Rear bracket of a 60 mm square servo motor, 100,000 a year. Datum: axis and front joint face, y up, z back; rear face at z 18.5.

Front: frame spigot 56.85 x 3.5; M3 screws at (-16.2, 26.7) and quarter turns; 2 mm dowel at (-16.2, -26.7). Potted winding: 35.8 inside, 54.6 outside, narrowing from z 8.5 to 52.8 at its end, z 10.1.

Bearing 28 x 8, front at z 6.1: it slides 0.3 forward under wave washers (80 N, 1.7 high) and carries 183 N radially. An 11.6 mm hub turns behind it.

Rear: cover bore 55.6 x 3.1, sealed by 1.5 mm cord; M3 at (16.2, 26.7) and quarter turns. Encoder base 50.4; M2 at radius 20 (30, 150, 270°) and 21.5 (90, 210, 330°).

Top, y 30: socket flange 17.4 x 14.6 x 1.9 from the datum, its 11.6 mm body reaching z 12.5; hood screws M2 at x ±11.9, z 10.5. Inside: M3 earth screw at radius 21.5, 240°.

Ribless walls, a hub and a boss in one piece at this volume mean die casting, in A380. Fits and faces are machined, with 0.4 mm of stock.

The bearing seat is bored to 28.01 mm so that the ring can slide. An O-ring in a groove at the ring's middle steadies it when the aluminium has grown. It is too soft to centre the ring against the 183 N: under that load the ring rests on the seat, off centre by half the play, about 0.01 mm when warm. The hub's face lies at 5.8 mm, 0.3 in front of the ring, so the ring stays fully in its seat when it moves forward. Behind it the end wall starts at 15.5 mm, which leaves 1.7 mm for the washers once the ring has moved, and is 3 mm thick. Its hole is 12.4 mm, 0.4 clear of the turning hub.

A 55.4 mm spigot centres the cover and carries its O-ring, squeezed by 0.4 mm. At the top a stepped notch gives the socket a ledge. The hood's blind holes come close to the inside there, so the wall steps in by 0.6 mm and leaves about 1 mm of metal.

The model, in CadQuery:

```python
"""Rear bracket."""

import math
import cadquery as cq

FLANGE = 60
REAR_AT = 38.5
COVER_AT = 57
REAR_L = COVER_AT - REAR_AT
RELIEF = 19.3
RELIEF_R = 5.5
EDGE_CHAMFER = 0.6
SCREW_ALONG, SCREW_OUT = 16.2, 26.7  # body screws lie on one side of each corner, cover screws on the other
CAST_DRAFT = 1
CORE_DRAFT = 2.5
STOCK = 0.4
LEAD_IN = 0.3
EDGE_BREAK = 0.2  # on the brackets, where a turned face meets the cast sides
TAP_DRILL = {2: 1.6, 3: 2.5, 5: 4.2}
PITCH = {2: 0.4, 3: 0.5, 5: 0.8}
DRILL_POINT = 140
DOWEL_DRILL = 1.8
DOWEL_SLIP = 2.05
DOWEL_SLIP_DEPTH = 3.5
DOWEL_SLIP_DRILLED = 4.2
SHEETS = 40
SHEET_T = 0.5
STACK_AT = 20
STACK = SHEETS * SHEET_T
SLIDING_FIT = 0.02
SPIGOT_D, SPIGOT_L, SPIGOT_GROWTH = 56.8, 3.5, 0.05  # the shrink fit swells the spigots by so much
SPIGOT_SEAT_D, SPIGOT_SEAT_L = SPIGOT_D + SPIGOT_GROWTH + SLIDING_FIT, SPIGOT_L + 0.3
PEG_BOSS_H = 5.8
RING_BOARD_T = 1.2
RING_BOARD_AT = STACK_AT + STACK + PEG_BOSS_H
RING_BOARD_END = RING_BOARD_AT + RING_BOARD_T
REAR_BEARING = (12, 28, 8, 17.1)
REAR_BEARING_AT = 44.6
TAKE_UP = 0.3  # both bearings' play and minus widths let the preload push the rear outer ring about so far forward
WAVE_T = 0.3
WAVE_HIGH = 1.4
WAVES = 2  # nested: 80 N, more than the rated thrust, so the shaft never crosses the bearings' play
REAR_SEAT_D = REAR_BEARING[1] + 0.01  # 28 H6
SEAT_GROOVE_D = 29.6
SEAT_GROOVE_W = 1.4
REAR_ROOM_D = 56
ROOM_STEP_AT, ROOM_STEP_L, ROOM_STEP = RING_BOARD_END - REAR_AT, 1.2, 0.6  # the rear bracket's wall is so much thicker under the hood's screws
REAR_HUB_D, REAR_HOLE = 33, 12.4
REAR_HUB_AT = REAR_BEARING_AT - TAKE_UP - REAR_AT
REAR_WALL_AT = REAR_HUB_AT + REAR_BEARING[2] + WAVE_HIGH + (WAVES - 1) * WAVE_T
SEAT_RING_AT = REAR_HUB_AT + REAR_BEARING[2] / 2
BODY_THREAD_L, COVER_THREAD_L, HOOD_THREAD_L = 6, 6.5, 3.6
EARTH_AT, EARTH_ANGLE, EARTH_BOSS_D, EARTH_BOSS_AT = 21.5, 240, 6, 14
COVER_SPIGOT_D, COVER_SPIGOT_ID, COVER_SPIGOT_L = 55.4, 50.8, 3
O_GROOVE_D = 53.4
O_GROOVE_AT = 0.2
O_GROOVE_W = 2
POST_AT = 20
POST_ANGLES = (30, 150, 270)
SUPPORT_SCREW_AT, SUPPORT_SCREW_ANGLES = 21.5, (90, 210, 330)
HOOD_AT = 46
HOOD_EAR_X = 11.9
HOOD_EAR_Y = 3
PAD_W = 30  # machined seat of the hood
SOCKET_W, SOCKET_L, SOCKET_T, SOCKET_R, SOCKET_PLAY = 17.4, 14.6, 1.9, 2, 0.25
SOCKET_NOTCH_R = SOCKET_R + SOCKET_PLAY
SOCKET_NOTCHES = [(SOCKET_W + 2 * SOCKET_PLAY, SOCKET_L + SOCKET_PLAY, SOCKET_T), (13.2, 13.3, 5)]  # width, length, depth


def polar(radius, angle):
    return radius * math.cos(math.radians(angle)), radius * math.sin(math.radians(angle))


def turned(point, angle):
    """A point of the plane, turned about the origin."""
    c, s = polar(1, angle)
    return point[0] * c - point[1] * s, point[0] * s + point[1] * c


def slope(length, angle):
    return length * math.tan(math.radians(angle))


QUARTERS = (0, 90, 180, 270)
BODY_SCREWS = [turned((-SCREW_ALONG, SCREW_OUT), a) for a in QUARTERS]
COVER_SCREWS = [turned((SCREW_ALONG, SCREW_OUT), a) for a in QUARTERS]
DOWEL_AT = COVER_SCREWS[2]
POSTS = [polar(POST_AT, a) for a in POST_ANGLES]
SUPPORT_SCREWS = [polar(SUPPORT_SCREW_AT, a) for a in SUPPORT_SCREW_ANGLES]
EARTH = polar(EARTH_AT, EARTH_ANGLE)
HOOD_EARS = [(side * HOOD_EAR_X, HOOD_EAR_Y) for side in (-1, 1)]


def round_feature(points):
    """A round feature with its half section through (radius, z) points."""
    return cq.Workplane("XZ").polyline(points).close().revolve(360, (0, 0, 0), (0, 1, 0))


def drill_point(d):
    return slope(d / 2, 90 - DRILL_POINT / 2)


def blind_hole(d, depth, drill, drill_depth):
    """A tapped or reamed hole, down from z = 0, with the drilled hole under it."""
    return round_feature([(0, 0), (d / 2, 0), (d / 2, -depth), (drill / 2, -depth), (drill / 2, -drill_depth), (0, -drill_depth - drill_point(drill))]).val()


def drilled_for(d, depth):
    """How deep a tapped hole is drilled."""
    return depth + 2 * PITCH[d]


def tapped_hole(d, depth):
    return blind_hole(d, depth, TAP_DRILL[d], drilled_for(d, depth))


def mouths(points, z, toward):
    """Places for holes in a face at z that looks toward +z or -z."""
    return [cq.Location((x, y, z), (0 if toward > 0 else 180, 0, 0)) for x, y in points]


def rings_at(part, z):
    """The full circles among a part's edges at a height, from the smallest up."""
    return part.edges("%CIRCLE").filter(lambda e: e.IsClosed() and abs(e.Center().z - z) < 0.01).sort(lambda e: e.radius())


def body_outline(z, inset=0):
    """The square with relieved corners that brackets, frame and cover share, drawn in by an inset."""
    half, relief, r = FLANGE / 2 - inset, RELIEF - inset, RELIEF_R + inset
    c = EDGE_CHAMFER - inset * (2 - math.sqrt(2))
    middle = relief + r * (1 - math.sqrt(0.5))
    outline = cq.Workplane("XY", origin=(0, 0, z)).moveTo(half, c - relief)
    for a in QUARTERS:
        outline = (
            outline.lineTo(*turned((half, relief - c), a))
            .lineTo(*turned((half - c, relief), a))
            .lineTo(*turned((relief + r, relief), a))
            .threePointArc(turned((middle, middle), a), turned((relief, relief + r), a))
            .lineTo(*turned((relief, half - c), a))
            .lineTo(*turned((relief - c, half), a))
        )
    return outline.close().val()


def cast_inset(z):
    """How far the draft draws in the cast sides at a height."""
    return slope(REAR_L + STOCK - z, CAST_DRAFT)


def edge_break(z, toward):
    """What a chamfer takes off all round the rim of a face at z that looks toward +z or -z."""
    reach = 3 * EDGE_BREAK
    kept = cq.Solid.makeLoft([body_outline(z - toward * depth, cast_inset(z) + EDGE_BREAK - depth) for depth in (0, reach)], True)
    return cq.Workplane("XY", origin=(0, 0, z)).rect(2 * FLANGE, 2 * FLANGE).extrude(-toward * reach).cut(kept)


def rear_casting():
    """The rear bracket as die-cast: it parts at the face toward the cover."""
    front, back, hub_top = -STOCK, REAR_L + STOCK, REAR_HUB_AT - STOCK
    bore, floor, end = REAR_BEARING[1] / 2 - STOCK, REAR_WALL_AT - STOCK, REAR_L + COVER_SPIGOT_L + STOCK
    casting = cq.Workplane(obj=cq.Solid.makeLoft([body_outline(z, cast_inset(z)) for z in (front, back)], True))
    pad_h, draft = 2 + 3 * STOCK, cast_inset(front)
    pad = (  # seat of the hood
        cq.Workplane("XY", origin=(0, FLANGE / 2 - 1, back))
        .rect(PAD_W, pad_h)
        .workplane(offset=front - back)
        .rect(PAD_W - 2 * draft, pad_h - 2 * draft)
        .loft(ruled=True)
    )
    casting = casting.union(pad).union(round_feature([
        (COVER_SPIGOT_ID / 2 - 2 * STOCK, back), (COVER_SPIGOT_D / 2 + 2 * STOCK, back), (COVER_SPIGOT_D / 2 + STOCK, end), (COVER_SPIGOT_ID / 2 - STOCK, end)]))
    # Room for the connection board, and the hub of the bearing
    steps = [(front, 0), (ROOM_STEP_AT, 0), (ROOM_STEP_AT + ROOM_STEP_L, ROOM_STEP), (REAR_WALL_AT, ROOM_STEP)]
    room = round_feature([
        (0, front), *((REAR_ROOM_D / 2 - step - slope(z - front, CORE_DRAFT), z) for z, step in steps),
        (REAR_HUB_D / 2 + slope(REAR_WALL_AT - hub_top, CORE_DRAFT), REAR_WALL_AT), (REAR_HUB_D / 2, hub_top), (bore, hub_top),
        (bore - slope(floor - hub_top, CORE_DRAFT), floor), (REAR_HOLE / 2 - STOCK, floor), (REAR_HOLE / 2 - 2 * STOCK, back), (0, back)])
    casting = casting.cut(room)
    casting = rings_at(casting, REAR_WALL_AT).fillet(1)
    casting = rings_at(casting, floor)[-1].fillet(0.6)
    boss = cq.Solid.makeCone(  # boss of the earth screw
        EARTH_BOSS_D / 2, EARTH_BOSS_D / 2 + 0.3, REAR_WALL_AT - EARTH_BOSS_AT + 2 * STOCK, cq.Vector(*EARTH, EARTH_BOSS_AT - STOCK))
    return casting.union(boss)


seat, far = REAR_SEAT_D / 2, FLANGE
spigot, end, groove = COVER_SPIGOT_D / 2, REAR_L + COVER_SPIGOT_L, REAR_L + O_GROOVE_AT
top = cq.Plane(origin=(0, FLANGE / 2, HOOD_AT - REAR_AT), xDir=(-1, 0, 0), normal=(0, 1, 0))
bracket = rear_casting()

# Seat for the frame's spigot, and the bearing's sliding seat
bracket = bracket.cut(round_feature([
    (0, -far), (far, -far), (far, 0), (SPIGOT_SEAT_D / 2 + LEAD_IN, 0), (SPIGOT_SEAT_D / 2, LEAD_IN), (SPIGOT_SEAT_D / 2, SPIGOT_SEAT_L),
    (REAR_HUB_D / 2 + 1, SPIGOT_SEAT_L), (REAR_HUB_D / 2 + 1, REAR_HUB_AT), (seat + LEAD_IN, REAR_HUB_AT), (seat, REAR_HUB_AT + LEAD_IN),
    (seat, REAR_WALL_AT), (REAR_HOLE / 2, REAR_WALL_AT), (REAR_HOLE / 2, far), (0, far)]))
bracket = bracket.cut(cq.Workplane("XY", origin=(0, 0, SEAT_RING_AT)).circle(SEAT_GROOVE_D / 2).extrude(SEAT_GROOVE_W / 2, both=True))

# Spigot for the cover with its O-ring groove, and the seat of the encoder support
bracket = bracket.cut(round_feature([
    (0, far), (0, REAR_L), (COVER_SPIGOT_ID / 2, REAR_L), (COVER_SPIGOT_ID / 2, end - LEAD_IN), (COVER_SPIGOT_ID / 2 + LEAD_IN, end),
    (spigot - LEAD_IN, end), (spigot, end - LEAD_IN), (spigot, groove + O_GROOVE_W), (O_GROOVE_D / 2, groove + O_GROOVE_W),
    (O_GROOVE_D / 2, groove), (spigot, groove), (spigot, REAR_L), (far, REAR_L), (far, far)]))
for z, toward in ((0, -1), (REAR_L, 1)):
    bracket = bracket.cut(edge_break(z, toward))

# Seat of the hood, with a stepped notch whose ledges carry the socket
bracket = bracket.cut(cq.Workplane(top).rect(far, far).extrude(2))
for x, y in HOOD_EARS:
    bracket = bracket.cut(tapped_hole(2, HOOD_THREAD_L).moved(cq.Location(top) * cq.Location((x, y, 0))))
for width, length, depth in SOCKET_NOTCHES:
    notch = cq.Workplane("XZ", origin=(0, FLANGE / 2, 0)).rect(width, 2 * length).extrude(depth).edges("|Y").fillet(SOCKET_NOTCH_R)
    bracket = bracket.cut(notch)

for place in mouths(BODY_SCREWS, 0, -1):
    bracket = bracket.cut(tapped_hole(3, BODY_THREAD_L).moved(place))
for place in mouths(COVER_SCREWS, REAR_L, 1):
    bracket = bracket.cut(tapped_hole(3, COVER_THREAD_L).moved(place))
bracket = bracket.cut(cq.Workplane("XY").pushPoints(POSTS + SUPPORT_SCREWS).circle(2 / 2).extrude(far, both=True))
bracket = bracket.cut(cq.Workplane("XY", origin=(*EARTH, EARTH_BOSS_AT)).circle(EARTH_BOSS_D / 2 + 0.5).extrude(-1))
bracket = bracket.cut(cq.Workplane("XY", origin=(*EARTH, 0)).circle(3 / 2).extrude(far, both=True))
for place in mouths([DOWEL_AT], 0, -1):
    bracket = bracket.cut(blind_hole(DOWEL_SLIP, DOWEL_SLIP_DEPTH, DOWEL_DRILL, DOWEL_SLIP_DRILLED).moved(place))

result = bracket
```
